At a robot's elbow a 28 mm conduit ends and its cables turn down into the housing. Design the cover for that place.

Datum: the face of the housing's round neck, 137 mm in diameter with a 92 mm opening; z away from it, conduit from -y. M5 threads, 11.5 mm deep, are at (±44, ±32) mm. A gasket of 0.8 mm fitted thickness lies on the face.

The conduit's axis is at z = 16. Its rubber grommet is 37 mm wide and 10 mm thick, centred at y = -58, and stands up to z = 33 when free; the cover must squeeze it. Behind it a cable holder reaches z = 33.5 and fills x = ±27 from y = -51 to -32.

The place gets coolant splash and an occasional knock. 400 a year.

The holder sets the height. With a 41 mm cap and a 5 mm roof, the inside is 36.8 mm above the neck, 3.3 mm over the holder.

I cast it in A356 in sand: at 400 a year a pattern pays and a die doesn't. The side walls are about 6 mm and stand knocks, with 7° of draft and a 7 mm radius round the top. The plan is a 68 mm radius with a slightly blunted front toward the conduit.

A milled notch, 36 mm wide and 31 mm deep, takes the grommet. With the gasket its roof lies at z = 31.8, so it squeezes the rubber by 1.2 mm in height and 0.5 mm on each side.

Four posts hang from the roof. Their screw seats are sunk to 30 mm above the joint, so M5 × 40 screws reach 9.2 mm into the threads.

CAD program (CadQuery, mm):

```python
"""Cable cap. Here z = 0 is the cap's joint face, which the gasket holds 0.8 mm above the neck's face."""

import math
import cadquery as cq

STOCK, DRAFT = 3, 1.5  # machining stock and draft of the castings
GASKET = 1
CLEAR = {2.5: 2.9, 3: 3.4, 4: 4.5, 5: 5.5, 6: 6.6, 8: 9, 10: 11, 12: 13.5, 16: 17.5}


def polar(r, angle):
    return r * math.cos(math.radians(angle)), r * math.sin(math.radians(angle))


def corners(x, y):
    return [(x, y), (-x, y), (-x, -y), (x, -y)]


GROMMET = (36, 10)
NOTCH_DEPTH = 32
CAP_R = 68
CAP_HEIGHT = 41
CAP_WALL = 5
CAP_HOLES = corners(44, 32)
CAP_SEAT = 30


def outline(z, circles, inset=0.0):
    """The wire of a band that runs anticlockwise round circles (x, y, r), at height z."""
    runs = []
    for (xa, ya, ra), (xb, yb, rb) in zip(circles, circles[1:] + circles[:1]):
        ox, oy = polar(1, math.degrees(math.atan2(yb - ya, xb - xa) - math.acos((ra - rb) / math.hypot(xb - xa, yb - ya))))
        runs.append(((xa + ox * (ra - inset), ya + oy * (ra - inset)), (xb + ox * (rb - inset), yb + oy * (rb - inset))))
    band = cq.Workplane("XY", origin=(0, 0, z)).moveTo(*runs[0][0])
    for (_, b), (c, _) in zip(runs, runs[1:] + runs[:1]):
        band = band.lineTo(*b).tangentArcPoint(c, relative=False)
    return band.close()


def drafted(z, circles, height, edge, taper=DRAFT, inset=0.0):
    """A block that narrows as it rises from z, its far edge rounded."""
    return outline(z, circles, inset).extrude(height, taper=taper).faces(">Z").edges().fillet(edge)


def posts(points, d, height):
    """Screw bosses that hang from a cover's roof down past its joint face."""
    slope = math.tan(math.radians(DRAFT))
    post = cq.Solid.makeCone(
        d / 2 + height * slope, d / 2 - 2 * STOCK * slope, height + 2 * STOCK,
        cq.Vector(0, 0, height), cq.Vector(0, 0, -1),
    )
    return cq.Workplane("XY").pushPoints(points).eachpoint(lambda loc: post.moved(loc))


CAP_OUTLINE = [(0, 0, CAP_R), (-10, -52, 16), (10, -52, 16)]

cap_skin = drafted(-STOCK, CAP_OUTLINE, CAP_HEIGHT + STOCK, 7, 7)
cap_room = drafted(
    -STOCK - 1, CAP_OUTLINE, CAP_HEIGHT + STOCK + 1 - CAP_WALL, 3, 7, CAP_WALL + 1
).cut(posts(CAP_HOLES, 18, CAP_HEIGHT))

# joint face
joint_face = cq.Workplane("XY").box(2 * CAP_R + 8, 2 * CAP_R + 12, STOCK + 1, centered=(True, True, False)).translate((0, 0, -STOCK - 1))

# conduit notch
conduit_notch = (
    cq.Workplane("XY", origin=(0, -CAP_R + 4, -GASKET))
    .box(GROMMET[0], 38, NOTCH_DEPTH, centered=(True, True, False))
)

cap = cap_skin.cut(cap_room).cut(joint_face).cut(conduit_notch)

# screw holes and their recesses
cap = (
    cap.copyWorkplane(cq.Workplane("XY", origin=(0, 0, CAP_HEIGHT)))
    .pushPoints(CAP_HOLES)
    .cboreHole(CLEAR[5], 11, CAP_HEIGHT - CAP_SEAT)
)

result = cap
```
